This part holds the air cylinder and both guides of a pneumatic slide; 2,000 a year. Datum: front face x 0, centreline y 0, underside z 0.

- Axis z 17: a 20 mm piston with 50 mm stroke, which fills x 62.7 to 79.3 when retracted.
- y ±26, z 17: 12 mm shafts in four 12 × 14 × 15 bushes, with 16 × 3 wipers in front. When retracted, the shafts' spanner flats reach x 3.2.
- Both ends: 20.92 mm closures with conical rims and 21.6 mm O-rings, reaching 7.7 mm in, held by 1 mm rings for 22 mm bores. The front one continues 18 mm wide to x 12.2.
- Top: two 1/8 NPT fittings; two switch grooves, 5.5 mm mouth, 7 inside, 5 deep, lips 1.5.
- Base: four M5, 44 × 64 mm; two 4 mm dowels 64 apart.

Air reaches 10 bar. Stops 28 mm across, on the shafts, strike the rear face. Room: 95 × 82 × 40 mm.

The grooves and the underside run the full length, so I extrude the section in 6063-T6, saw it and machine the rest. The retracted piston and rear closure add up to 79.3 + 7.7 = 87 mm of length.

Each end has a 22 mm mouth, which the 21.6 mm O-ring passes freely, then a 21 mm step where it seals. Cones at 20 degrees lead it in. Under the steps the wall is 2.1 mm, so 10 bar gives 1 × 10.5 / 2.1 = 5 MPa.

The bore is honed to 20.03 mm, and hard anodising closes it to 20 H8.

The rear port, at x 68, lies over the retracted piston. A 3 mm gallery takes its air rearward, and a slanted 2 mm drilling opens behind the piston seal. The front port's drilling opens beside the 18 mm spigot. Pressed-in 4 mm balls close the gallery and the rear drilling. The rear face also has four M5 holes, but they lie 12.5 and 13.5 mm from the shafts' axes, under the stops' 14 mm radius. A bracket there shortens the stroke by its thickness, and by the height of its screws' heads (5 mm for M5 cap screws) unless they are sunk flush; for the full 50 mm, mount the body by its base.

The part in build123d (millimetres):

```python
"""Body."""

import math
from build123d import *

BORE = 20
EDGE, BREAK = 0.3, 0.2  # lead-in, edge break
BODY_L, BODY_W, BODY_H, BODY_R = 87, 74, 36, 0.7
AXIS_Z, SHAFT_Y = 17, 26
SIDES = (-SHAFT_Y, SHAFT_Y)
SLOT_Y, SLOT_MOUTH, SLOT_W, SLOT_DEPTH, SLOT_LIP, SLOT_R = 4.7, 5.5, 7, 5, 1.5, 0.3  # grooves for T-slot magnetic switches
KEEL_Z, KEEL_Y = 4.4, 5.5  # the faceted wall under the cylinder
RELIEF_Z, RELIEF_Y0, RELIEF_Y1, LEG_ANGLE, RELIEF_R = 11, 12.3, 16.5, 30, 1.5
GUIDE_BORE = 14  # H7 seat of ISO 3547 wrapped bushes
HONED_D = BORE + 0.03  # honed to Ra 0.2; 25 microns of hard anodising close it to 20 H8
SEAT_D, SEAT_DEPTH = 22, 3.7  # mouths of the cylinder: the O-rings pass them and the ring grooves unsqueezed
RING_AT, RING_GROOVE_D, RING_GROOVE_W = 2.1, 23, 1.1  # DIN 472 groove for a 22 mm bore
STEP_D, STEP_FRONT, STEP_REAR = 21, 11.4, 8.5  # the O-rings seal in these steps, and the feeds open into them, clear of the piston seals' lips
CONE_D, LEAD_ANGLE = 21.8, 20  # cones lead the O-rings into the steps and the piston seals into the bore; head and cap stop on the outer ones
LEAD_TAPER = 2 * math.tan(math.radians(LEAD_ANGLE))
BUSH_LEAD_ANGLE = 30
WIPER_D, WIPER_DEPTH = 16, 7.5  # the wipers lie behind the shafts' flats
PORT_X, PORT_Y = (10, BODY_L - 19), -16
NPT_D = 10.242
NPT_TAPER = 1 / 16
NPT_DRILL, NPT_SINK, NPT_DEPTH, PORT_DEPTH = 8.75, 10.6, 10, 12  # the usual 11/32 inch tap drill; a short-projection tap leaves 7.2 of full thread
GALLERY_Y, GALLERY_Z, GALLERY_D = -15.5, 26, 3  # leads from the rear port back past the piston
PLUG_X, PLUG_Y = 77.4, -19.5
BALL_SEAT = 3.95
BALL_SEAT_DEPTH = 4
BALL_SPOT, BALL_SPOT_DEPTH = 5, 0.4
FEED_D, FEED_ANGLE, FEED_DEPTH = 2, 30, 22  # slanted drillings into the bore
FEED_Z, FEED_OFFSET = 34.3, 1.5  # the drill passes clear through the front port's mouth and the top ball's seat
FEED_RAKE = 3  # the rear feed leans back, to open behind the honed bore
FEEDS = [(start, (math.tan(math.radians(rake)), math.sin(math.radians(FEED_ANGLE)), -math.cos(math.radians(FEED_ANGLE))))
         for start, rake in (((PORT_X[0], PORT_Y - FEED_OFFSET, FEED_Z), 0), ((PLUG_X, PLUG_Y, FEED_Z), FEED_RAKE))]
M5 = 5
M5_DRILL = 4.2
M5_SINK = 6.5
DOWEL_D, DOWEL_SINK, DOWEL_DEPTH = 4, 5.2, 6  # H7 for ISO 2338 pins
REAR_HOLES = [(y, z) for z in (30.5, 4.5) for y in (-26.4, 26.4)]
REAR_THREAD, REAR_DRILLED = 10, 13
REAR_DOWEL = (32.7, 27.2)
BLANK_D, BLANK_SINK, BLANK_DEPTH = 8.7, 11, 14  # a blind hole, as for an optional rear port
FOOT_Y, FOOT_PITCH, FOOT_THREAD, FOOT_DRILLED = 32, 44, 7.5, 9.5
FOOT_HOLES = [(BODY_L / 2 + s * FOOT_PITCH / 2, y) for s in (-1, 1) for y in (-FOOT_Y, FOOT_Y)]
FOOT_DOWELS = [(BODY_L / 2, y) for y in (-FOOT_Y, FOOT_Y)]
BUSH_L = 15
DOWN = (Align.CENTER, Align.CENTER, Align.MAX)


def half_section(outline):
    """A sketch beside the z axis, from (diameter, z) corners."""
    with BuildSketch(Plane.XZ) as sketch:
        Polygon(*[(d / 2, z) for d, z in outline], align=None)
    return sketch.sketch


def point_of(d):
    """Length of a 118 degree drill's point."""
    return d / 2 / math.tan(math.radians(59))


def drilled(d, depth, sink=0, thread=0, thread_depth=0):
    """A blind hole down from z = 0 with its drill point; a 90 degree countersink and a thread at its major diameter, if given."""
    wide = thread or d
    mouth = [(sink, 0), (wide, -(sink - wide) / 2)] if sink else [(wide, 0)]
    step = [(thread, -thread_depth), (d, -thread_depth)] if thread else []
    with BuildPart(mode=Mode.PRIVATE) as hole:
        revolve(half_section([(0, 0), *mouth, *step, (d, -depth), (0, -depth - point_of(d))]), Axis.Z)
    return hole.part


def pocket(d, depth, edge=EDGE):
    """A flat-bottomed hole down from z = 0, with its lead-in."""
    with BuildPart(mode=Mode.PRIVATE) as hole:
        revolve(half_section([(0, 0), (d + 2 * edge, 0), (d, -edge), (d, -depth), (0, -depth)]), Axis.Z)
    return hole.part


def pipe_port():
    """A taper pipe port down from z = 0, its thread at the major diameter."""
    sink = (NPT_SINK - NPT_D) / (2 - NPT_TAPER)
    with BuildPart(mode=Mode.PRIVATE) as port:
        revolve(half_section([(0, 0), (NPT_SINK, 0), *[(NPT_D - NPT_TAPER * z, -z) for z in (sink, NPT_DEPTH)], (NPT_DRILL, -NPT_DEPTH),
                              (NPT_DRILL, -PORT_DEPTH), (0, -PORT_DEPTH - point_of(NPT_DRILL))]), Axis.Z)
    return port.part


def closure_seat(step_depth):
    """The seat of head or cap down from z = 0: mouth, ring groove, cone, step, and the cone into the bore."""
    groove_end, step_at, bore_at = RING_AT + RING_GROOVE_W, SEAT_DEPTH + (CONE_D - STEP_D) / LEAD_TAPER, step_depth + (STEP_D - HONED_D) / LEAD_TAPER
    with BuildPart(mode=Mode.PRIVATE) as seat:
        revolve(half_section([(0, 0), (SEAT_D + 2 * BREAK, 0), (SEAT_D, -BREAK), (SEAT_D, -RING_AT), (RING_GROOVE_D, -RING_AT), (RING_GROOVE_D, -groove_end),
                              (SEAT_D, -groove_end), (SEAT_D, -SEAT_DEPTH), (CONE_D, -SEAT_DEPTH), (STEP_D, -step_at), (STEP_D, -step_depth),
                              (HONED_D, -bore_at), (0, -bore_at)]), Axis.Z)
    return seat.part


def body_corners():
    """The extrusion's outline as (y, z, radius)."""
    floor, lip = BODY_H - SLOT_DEPTH, BODY_H - SLOT_LIP
    leg_y = RELIEF_Y1 + RELIEF_Z * math.tan(math.radians(LEG_ANGLE))
    slot = [(SLOT_MOUTH / 2, BODY_H), (SLOT_MOUTH / 2, lip), (SLOT_W / 2, lip), (SLOT_W / 2, floor)]
    half = [(KEEL_Y, KEEL_Z, RELIEF_R), (RELIEF_Y0, RELIEF_Z, RELIEF_R), (RELIEF_Y1, RELIEF_Z, RELIEF_R), (leg_y, 0, BODY_R),
            (BODY_W / 2, 0, BODY_R), (BODY_W / 2, BODY_H, BODY_R),
            *[(SLOT_Y + w, z, SLOT_R) for w, z in slot], *[(SLOT_Y - w, z, SLOT_R) for w, z in reversed(slot)]]
    return half + [(-y, z, r) for y, z, r in reversed(half)]


def body_section():
    with BuildSketch(Plane.YZ) as section:
        Polygon(*[(y, z) for y, z, _ in body_corners()], align=None)
        for y, z, r in body_corners():
            fillet(section.vertices().sort_by_distance((y, z, 0))[0], r)
    return section.sketch


front, rear = Plane((0, 0, 0), (0, -1, 0), (-1, 0, 0)), Plane.YZ.offset(BODY_L)
top, under = Plane.XY.offset(BODY_H), Plane((0, 0, 0), (1, 0, 0), (0, 0, -1))
with BuildPart() as envelope:  # the edges round both ends are broken
    Box(BODY_L, BODY_W, BODY_H, align=(Align.MIN, Align.CENTER, Align.MIN))
    chamfer(envelope.edges().filter_by(Plane.YZ), BREAK)
with BuildPart() as body:
    extrude(body_section(), BODY_L, dir=(1, 0, 0))
    add(envelope.part, mode=Mode.INTERSECT)
    # cylinder and guide bores
    for end, step_depth in ((front, STEP_FRONT), (rear, STEP_REAR)):
        with Locations(end * Pos(0, AXIS_Z)):
            add(closure_seat(step_depth), mode=Mode.SUBTRACT)
    with Locations(rear * Pos(0, AXIS_Z)):
        Hole(HONED_D / 2)
    with Locations(*[rear * Pos(y, AXIS_Z) for y in SIDES]):
        CounterSinkHole(GUIDE_BORE / 2, GUIDE_BORE / 2 + EDGE, counter_sink_angle=90)
    with Locations(*[front * Pos(y, AXIS_Z) for y in SIDES]):
        add(pocket(WIPER_D, WIPER_DEPTH), mode=Mode.SUBTRACT)
        with Locations((0, 0, -WIPER_DEPTH)):
            CounterSinkHole(GUIDE_BORE / 2, GUIDE_BORE / 2 + EDGE, BUSH_L, 2 * BUSH_LEAD_ANGLE)
    # ports and air ways
    with Locations(*[top * Pos(x, PORT_Y) for x in PORT_X]):
        add(pipe_port(), mode=Mode.SUBTRACT)
    with Locations(rear * Pos(GALLERY_Y, GALLERY_Z)):
        add(drilled(GALLERY_D, BODY_L - PORT_X[1]), mode=Mode.SUBTRACT)
    with Locations(rear * Pos(GALLERY_Y, GALLERY_Z), top * Pos(PLUG_X, PLUG_Y)):
        add(drilled(BALL_SEAT, BALL_SEAT_DEPTH), mode=Mode.SUBTRACT)
        Cylinder(BALL_SPOT / 2, BALL_SPOT_DEPTH, align=DOWN, mode=Mode.SUBTRACT)
    with Locations(*[Plane(start, z_dir=-Vector(way)) for start, way in FEEDS]):
        add(drilled(FEED_D, FEED_DEPTH), mode=Mode.SUBTRACT)
    # mounting holes in the rear face and in the legs
    with Locations(*[rear * Pos(y, z) for y, z in REAR_HOLES]):
        add(drilled(M5_DRILL, REAR_DRILLED, M5_SINK, M5, REAR_THREAD), mode=Mode.SUBTRACT)
    with Locations(rear * Pos(-GALLERY_Y, GALLERY_Z)):
        add(drilled(BLANK_D, BLANK_DEPTH, BLANK_SINK), mode=Mode.SUBTRACT)
    with Locations(*[under * Pos(x, y) for x, y in FOOT_HOLES]):
        add(drilled(M5_DRILL, FOOT_DRILLED, M5 + 2 * EDGE, M5, FOOT_THREAD), mode=Mode.SUBTRACT)
    with Locations(rear * Pos(*REAR_DOWEL), *[under * Pos(x, y) for x, y in FOOT_DOWELS]):
        add(drilled(DOWEL_D, DOWEL_DEPTH, DOWEL_SINK), mode=Mode.SUBTRACT)

result = body.part
```
